- Hollow pivot on one side of a robot's tilting wrist; a reducer carries and locates the other side.
- Datum: machined floor on the outside of the fork's cheek, z counting inward to the wrist.
- Cheek: 7.5 mm thick, bored 44 mm.
- Wrist: its face at z = 9, then a lip seal 40 × 52 × 4 and a ball bearing 40 × 52 × 7, ending at z = 20. The bearing's inner ring must be able to slide.
- Through the middle passes a bundle of leads, 28 mm across with its tie, which turns with the wrist.
- Outside the cheek: a round bay of 64 mm, with leads coiled from 3.8 mm above the floor.
- Load up to 300 N radially, when the payload's weight acts along the tilt axis; ±120° at up to 225°/s.
- 300 a year.

A seal's lip and a sliding inner ring both run on this pivot, so its surface matters more than its strength. I turn it from C45, then harden and grind the journal.

The journal is 39.98 mm across and lets the ring slide, since the reducer already fixes the wrist sideways. It starts at z = 8.5, half a millimetre before the wrist's face, and ends with the bearing at z = 20.

A 34 mm bore leaves 3 mm round the bundle and a wall of 3 mm under the bearing. At 300 N that is ample. Both ends of the bore are chamfered for the leads.

A spigot of 43.96 mm centres the part in the cheek. Its flange, 60 mm across, is only 3 mm thick, to stay under the coil. Four M3 countersunk screws hold it, because raised heads would rub the leads.

CAD program (build123d, mm):

```python
"""Trunnion. z = 0 is the cheek's machined floor, but z counts outward here: the flange lies above it, and the journal at negative z."""

import math
from collections import namedtuple
from build123d import *

FOREARM = 620  # elbow to wrist centre
LEAD = 0.5  # lead-in chamfers
FIT = 0.04  # comes off each spigot that centres a drive or an axis
GASKET = 1
Metric = namedtuple("Metric", "pitch drill clear head counterbore socket")
METRIC = {3: Metric(0.5, 2.5, 3.4, 5.5, 6, 2.5), 4: Metric(0.7, 3.3, 4.5, 7, 8, 3), 5: Metric(0.8, 4.2, 5.5, 8.5, 10, 4), 6: Metric(1, 5, 6.6, 10, 11, 5),
          8: Metric(1.25, 6.8, 9, 13, 14, 6), 10: Metric(1.5, 8.5, 11, 16, 18, 8), 12: Metric(1.75, 10.2, 13.5, 18, 20, 10), 16: Metric(2, 14, 18, 24, 30, 0)}
Seat = namedtuple("Seat", "plane d depth lead", defaults=[LEAD])
Screws = namedtuple("Screws", "plane spots m grip length sunk through wide head", defaults=[0, 0, 0, "cap"])
FLAT_HEAD_D = 2.24


def at_x(x, y=0, z=0, way=1):
    return Plane((x, y, z), x_dir=(0, way, 0), z_dir=(way, 0, 0))


def within(feature, plane):
    """The same feature in the coordinates of a piece that stands on that plane."""
    return feature._replace(plane=Plane(plane.location.inverse() * feature.plane.location))


def polar(r, angle, x=0, y=0):
    return x + r * math.cos(math.radians(angle)), y + r * math.sin(math.radians(angle))


def ring(pcd, count, start=0):
    return [polar(pcd / 2, start + 360 * k / count) for k in range(count)]


def half_section(points):
    """The sketch of a round body: corners (r, z), or (r, z, fillet radius)."""
    with BuildSketch(Plane.XZ) as sketch:
        Polygon(*(p[:2] for p in points), align=None)
        for r, z, *rounding in points:
            if rounding:
                fillet(sketch.vertices().sort_by_distance((r, z, 0))[0], rounding[0])
    return sketch.sketch


def round_body(plane, points):
    with BuildPart() as body:
        revolve(half_section(points), Axis.Z)
    return body.part.moved(plane.location)


def spots_of(screws, lift=0):
    return [screws.plane.location * Pos(x, y, lift) for x, y in screws.spots]


def cut(*tools):
    """Takes these solids from the piece that is being built."""
    add(list(tools), mode=Mode.SUBTRACT)


def cleared(*sets):
    for s in sets:
        r, big, top = METRIC[s.m].clear / 2, (s.wide or METRIC[s.m].counterbore) / 2, s.grip + s.sunk
        cone = FLAT_HEAD_D * s.m / 2
        seat = [(r, top - cone + r), (cone, top)] if s.head == "flat" else [(r, s.grip), *([(big, s.grip), (big, top)] if s.sunk else [])]
        hole = round_body(Plane.XY, [(0, -GASKET), (r, -GASKET), *seat, (0, top)])
        cut(*(hole.moved(spot) for spot in spots_of(s)))


Lip = namedtuple("Lip", "d od w")
J5_SEAL = Lip(40, 52, 4)
Bearing = namedtuple("Bearing", "d od w ball_d balls")
J5_BEARING = Bearing(40, 52, 7, 3, 28)
BEARING_GRIP, BEARING_FLOAT = 0.03, 0.5  # at J5 the outer ring is pressed in; the inner ring floats, as the reducer locates the wrist
CABLE_FLOOR = -47
TRUNNION_SEAT = Seat(at_x(CABLE_FLOOR, -FOREARM, way=-1), 44, 10)
TRUNNION_D, TRUNNION_T, TRUNNION_BORE = 60, 3, 34
TRUNNION_SCREWS = Screws(TRUNNION_SEAT.plane, ring(51, 4, 45), 3, TRUNNION_T, 10, through=9, head="flat")
WRIST_HALF = 38
BEARING_SEAT = Seat(at_x(-WRIST_HALF, way=-1), J5_BEARING.od - BEARING_GRIP, J5_SEAL.w + J5_BEARING.w)
BEARING_HOLE = Seat(BEARING_SEAT.plane.offset(-BEARING_SEAT.depth), 48.5, 4, 0)
JOURNAL_END = BEARING_HOLE.plane.origin.X - CABLE_FLOOR
JOURNAL_ROOT = BEARING_SEAT.depth + BEARING_FLOAT - JOURNAL_END
TRUNNION_PROFILE = [(TRUNNION_BORE / 2 + 1, -JOURNAL_END), (J5_BEARING.d / 2 - LEAD, -JOURNAL_END), (J5_BEARING.d / 2 - 0.01, LEAD - JOURNAL_END), (J5_BEARING.d / 2 - 0.01, JOURNAL_ROOT),
                    (TRUNNION_SEAT.d / 2 - LEAD, JOURNAL_ROOT), ((TRUNNION_SEAT.d - FIT) / 2, JOURNAL_ROOT + LEAD), ((TRUNNION_SEAT.d - FIT) / 2, 0), (TRUNNION_D / 2, 0),
                    (TRUNNION_D / 2, TRUNNION_T), (TRUNNION_BORE / 2 + 2, TRUNNION_T), (TRUNNION_BORE / 2, TRUNNION_T - 2), (TRUNNION_BORE / 2, 1 - JOURNAL_END)]

with BuildPart() as trunnion:
    revolve(half_section(TRUNNION_PROFILE), Axis.Z)
    cleared(within(TRUNNION_SCREWS, TRUNNION_SEAT.plane))

result = trunnion.part
```
